- Housing for battery and electronics on the back of a walking exoskeleton.
- Datum: rear face of the back plate; X from the middle, H above the hip axis, D rearward.
- Plate: 250 mm wide from H 54 up to H 165, narrowing to 152 mm at H 400. Screws of 2.9 mm come through it at X ±116, H 145 and X ±79, H 345.
- Two M4 spacers end at D 90, X ±92, H 128.
- Battery: X ±67, H 138 to 213, D 30 to 96. It is lifted out at the rear, behind a removable lid.
- Boards on the plate, on 5 mm spacers: 90 × 56 mm about H 305 and 56 × 44 mm about H 364.
- Passing out at both sides: frame arms, 40 mm high, with cables, which need a way 62 mm high and 31 mm deep about H 93, shut by bellows outside; a 25 mm tube on the plate at H 180; a band 45 × 1.5 mm at H 250.
- Left wall, by the helper's hand: 16 mm stop button, 19 × 12.7 mm switch, 8 mm charging socket. The button gets slapped.
- Wiped daily; 30 a year.

Thirty a year rule out a moulding tool, and the inside is full of posts and ribs. I print it in nylon powder with a 1.5 mm wall, 1.1 mm in the two sunk side panels, and paint it.

The battery sets the depth: it reaches D 96, so the rear wall peaks at D 110 at H 165. From there it slopes in to D 58 at the top, just clear of the battery's upper edge, since only flat boards lie above. The sides follow the plate.

The sloping rear face is open to 12 mm from its edge, which leaves a rim for the lid, with four posts for M4 inserts. Their holes are 5.6 mm, which a common M4 insert that is set hot needs: a 5 mm hole would be 0.6 mm too tight, and the insert would squeeze molten nylon into its thread and up under the lid. The posts are 11 mm wide, so 2.7 mm of nylon is left round each hole. Four more posts on the plate's side take the tapping screws. At the spacers, 8 mm of solid nylon lies under each screw head, and the heads are sunk.

Round the stop button the wall grows to 4 mm, with two ribs that reach 10 mm in from the outside, so that a slap doesn't push it in. Cut-outs along the plate's edge let the shell slip on over arms, tube and bands that are already fitted.

The part in CadQuery (millimetres):

```python
"""Backpack shell.

The origin is the middle of the hip axis. X points rearward, so that the brief's D is X - 214;
Y is the brief's X, with the left at -Y, and Z is its H.
"""

import cadquery as cq

CLEAR = {2.5: 2.9, 3: 3.4, 4: 4.5, 5: 5.5, 6: 6.6, 8: 9}
PILOT = 2.3  # for a 2.9 tapping screw in nylon
KNOB_Z = 250
ARM_PLAY = 0.4
ARM_WAY = 62
RAIL_Z = 92
GIB_T = 2
ARM_Z = RAIL_Z + (GIB_T + ARM_PLAY) / 2  # the middle of the frame arms
BACK_X = 211
BACK_T = 3
BACK_FACE = BACK_X + BACK_T
BAND_H = 45
BAND_T = 1.5
HANDLE_D = 25
HANDLE_Z = 180
PACK_BOTTOM = 54
PACK_RIDGE = 165
PACK_TOP = 400
PACK_HALF = 125
PACK_TOP_HALF = 76
PACK_WALL = 1.5
PACK_X = (298, 324, 272)  # rear face at the bottom, the ridge and the top
PILLAR_Y = 92
PILLAR_Z = 128
PILLAR_L = 90
PANEL = {"stop": (252, 338), "switch": (262, 292), "charge": (274, 252)}  # on the left wall, by the helper's hand
STOP_WALL, STOP_PAD, STOP_RIB = 4, 22, 10  # the wall round the stop button takes a slap


def both(points):
    """Each point and its mirror image across the middle."""
    return [(s * x, y) for x, y in points for s in (-1, 1)]


PACK_SCREWS = both([(116, 145), (79, 345)])
LID_SCREWS = both([(98, 186), (60, 376)])


def bore(points, d, z0, z1, plane):
    return cq.Workplane(plane).workplane(offset=z0).pushPoints(points).circle(d / 2).extrude(z1 - z0)


def block(x0, x1, y0, y1, z0, z1, plane="XY"):
    return (
        cq.Workplane(plane)
        .workplane(offset=z0)
        .moveTo((x0 + x1) / 2, (y0 + y1) / 2)
        .rect(abs(x1 - x0), abs(y1 - y0))
        .extrude(z1 - z0)
    )


def slab(sketch, z0, z1, plane):
    return cq.Workplane(plane).workplane(offset=z0).placeSketch(sketch).extrude(z1 - z0)


def outline(points, radius):
    return cq.Sketch().polygon([*points, points[0]]).vertices().fillet(radius)


def symmetric(points):
    """A closed outline from its right half."""
    return [*points, *[(-x, y) for x, y in points[::-1]]]


def slot(y, z, reach, width, z0, z1, plane):
    """A slot from a screw outwards, to reach times its distance from the middle."""
    return (
        cq.Workplane(plane)
        .workplane(offset=z0)
        .moveTo((1 + reach) * y / 2, z)
        .slot2D((reach - 1) * abs(y) + width, width)
        .extrude(z1 - z0)
    )


CENTRE = [(0, 0)]
BACK = cq.Plane(origin=(BACK_FACE, 0, 0), xDir=(0, 1, 0), normal=(1, 0, 0))


def pack_half(z):
    return PACK_HALF + (PACK_TOP_HALF - PACK_HALF) * max(z - PACK_RIDGE, 0) / (PACK_TOP - PACK_RIDGE)


def pack_rear(z):
    end, x = (PACK_TOP, PACK_X[2]) if z > PACK_RIDGE else (PACK_BOTTOM, PACK_X[0])
    return PACK_X[1] + (x - PACK_X[1]) * (z - PACK_RIDGE) / (end - PACK_RIDGE)


PILLARS = both([(PILLAR_Y, PILLAR_Z)])


def pack_body(inset):
    low, top = PACK_BOTTOM + inset, PACK_TOP - inset
    front = BACK_FACE - 1 if inset else BACK_FACE
    face = symmetric([(PACK_HALF - inset, low), (PACK_HALF - inset, PACK_RIDGE), (pack_half(top) - inset, top)])
    side = [(front, 0), *[(pack_rear(z) - inset, z) for z in (0, PACK_RIDGE, 450)], (front, 450)]
    return slab(outline(face, 8 - inset), -1, 200, BACK).intersect(
        cq.Workplane("XZ").polyline(side).close().extrude(200, both=True)
    )


LID = cq.Plane(
    origin=(PACK_X[1], 0, PACK_RIDGE),
    xDir=(0, 1, 0),
    normal=(PACK_TOP - PACK_RIDGE, 0, PACK_X[1] - PACK_X[2]),
)


def on_lid(points):
    """From across and height to the lid's own plane."""
    return [(y, (z - PACK_RIDGE) / LID.yDir.z) for y, z in points]


def lid_outline(inset):
    return outline(on_lid(symmetric([(pack_half(z) - inset, z) for z in (PACK_RIDGE + inset, PACK_TOP - inset)])), 8)


def side_wall(side, x, z):
    """The sloping side of the backpack at a place."""
    return cq.Plane(
        origin=(x, side * pack_half(z), z),
        xDir=(-side, 0, 0),
        normal=(0, side * (PACK_TOP - PACK_RIDGE), PACK_HALF - PACK_TOP_HALF),
    )


room = pack_body(PACK_WALL)
for y, z in PACK_SCREWS:
    room = room.cut(slot(y, z, 1.3, 8, -2, 12, BACK))
for y, z in on_lid(LID_SCREWS):
    room = room.cut(slot(y, z, 1.5, 11, -9, 0, LID))
room = room.cut(bore(PILLARS, 15, PILLAR_L, 200, BACK))
# a thick wall and two ribs from the back plate to the lid's rim
stop = side_wall(-1, *PANEL["stop"])
room = room.cut(block(-60, 60, -STOP_PAD, STOP_PAD, -STOP_WALL, 0, stop))
for s in (-1, 1):
    room = room.cut(block(-60, 60, s * (STOP_PAD - 2), s * STOP_PAD, -STOP_RIB, 0, stop))

opening = slab(lid_outline(12), -PACK_WALL - 1, 1, LID)
for y, z in on_lid(LID_SCREWS):
    opening = opening.cut(slot(y, z, 1.5, 13, -9, 2, LID))

part = (
    pack_body(0)
    .cut(room)
    .cut(opening)
    .cut(bore(PACK_SCREWS, PILOT, 0, 10, BACK))
    .cut(bore(on_lid(LID_SCREWS), 5.6, -9, 0, LID))  # for M4 inserts that are set hot
    .cut(bore(PILLARS, CLEAR[4], PILLAR_L, 200, BACK))
    .cut(bore(PILLARS, 10, PILLAR_L + 8, 200, BACK))
)
# Ways out for the side arms with their cables, the handles and the bands
for depth, z, height in (
    (31, ARM_Z, ARM_WAY),
    (HANDLE_D + 0.5, HANDLE_Z, HANDLE_D + 1),
    (BAND_T + 0.5, KNOB_Z, BAND_H + 1),
):
    part = part.cut(block(BACK_X, BACK_FACE + depth, -200, 200, z - height / 2, z + height / 2))
for side in (-1, 1):  # sunk side panels
    panel = outline([(side * a, b) for a, b in ((-32, -26), (36, -26), (24, 28), (-32, 28))], 4)
    part = part.cut(slab(panel, -0.4, 1, side_wall(side, 276, 204)))
part = (
    part.cut(bore(CENTRE, 16.2, -4, 1, stop))
    .cut(bore(CENTRE, 8.2, -4, 1, side_wall(-1, *PANEL["charge"])))
    .cut(block(-9.6, 9.6, -6.45, 6.45, -4, 1, side_wall(-1, *PANEL["switch"])))
)

result = part
```
